- Toothed bar that moves both front wheels of a kart; 50 needed a year.
- Datum: the bar's middle, on its axis.
- Pinion: module 1.5, 17 teeth, 20° pressure angle, axis 21.25 mm from the bar's axis.
- Guides: bronze, 20 mm bore, out to 97 mm each side. Wipers sit at 93.5 mm and must never run over teeth.
- Pad: 10.15 mm in diameter, presses on the side away from the pinion and must stop the bar from rolling.
- Stroke: 39 mm each way. It ends when a washer on the bar's end face meets the guide.
- Ball joints: M10 stud at each end, reaching 14 mm into the bar.
- Force: up to 3.6 kN. Rain and grit reach the ends.

The stroke and guides give the length: 2 × (97 + 39) = 272 mm. I start from C45 bar, cut the teeth, harden them by induction, then grind and hard-chrome the bar. It runs at 19.94 mm in the 20 mm guides.

Twenty-one tooth gaps reach 49 mm each side of the middle: 39 mm for the stroke and 10 mm for the mesh. At full lock the last gap stands at 88 mm, short of the wiper.

On the round bar a tooth is only 10.4 mm wide at the pitch line. At full force it sees 3.6 kN / (10.4 × 1.5 × 0.48) = about 480 MPa, which is why the teeth are hardened.

The back has a flat 9 mm from the axis and 92 mm long. The pad needs 88 mm of it over the whole stroke. Both ends are tapped M10, 18 mm deep.

CAD program (CadQuery, mm):

```python
"""Rack. Along z, with its teeth toward +x."""

from math import pi, radians, tan
import cadquery as cq

LEAD_IN = 0.4
PITCH = 1.5
TAP_DRILL = 8.5

MODULE = 1.5
BACKLASH = 0.1
RACK_D = 20
RACK_L = 272
RACK_TEETH = 21
GUIDE_X = 97
RACK_FLAT = 9
PAD_D = 10.15
RACK_TRAVEL = RACK_L / 2 - GUIDE_X
RACK_TAP, RACK_TAP_DEPTH = 10, 18

RACK_GROUND, RACK_FLAT_L = RACK_D - 0.06, 2 * RACK_TRAVEL + PAD_D + 4
RACK_SECTION = [
    (0, RACK_L / 2),
    (RACK_D / 2 - 0.6, RACK_L / 2),
    (RACK_GROUND / 2, RACK_L / 2 - 1),
    (RACK_GROUND / 2, 1 - RACK_L / 2),
    (RACK_D / 2 - 0.6, -RACK_L / 2),
    (0, -RACK_L / 2),
]

line, flank, gap = RACK_D / 2 - MODULE, tan(radians(20)), pi * MODULE / 4 + BACKLASH / 2
(tip, tip_gap), (root, root_gap) = [(line + h * MODULE, gap + h * MODULE * flank) for h in (1.2, -1.25)]

part = cq.Workplane("XZ").polyline(RACK_SECTION).close().revolve(360, (0, 0), (0, 1))

gaps = (
    cq.Sketch()
    .rarray(1, pi * MODULE, 1, RACK_TEETH)
    .polygon([(tip, tip_gap), (root, root_gap), (root, -root_gap), (tip, -tip_gap), (tip, tip_gap)])
)
part = part.cut(cq.Workplane("XZ").placeSketch(gaps).extrude(RACK_D, both=True))

part = part.cut(
    cq.Workplane("XY")
    .box(RACK_D - RACK_FLAT, 2 * RACK_D, RACK_FLAT_L)
    .translate((-(RACK_D + RACK_FLAT) / 2, 0, 0))
)

for end in (">Z", "<Z"):
    part = (
        part.faces(end)
        .workplane(origin=(0, 0, 0))
        .hole(TAP_DRILL, RACK_TAP_DEPTH + 2 * PITCH)
        .faces(end)
        .workplane(origin=(0, 0, 0))
        .cskHole(RACK_TAP, RACK_TAP + 2 * LEAD_IN, 90, RACK_TAP_DEPTH)
    )

result = part
```
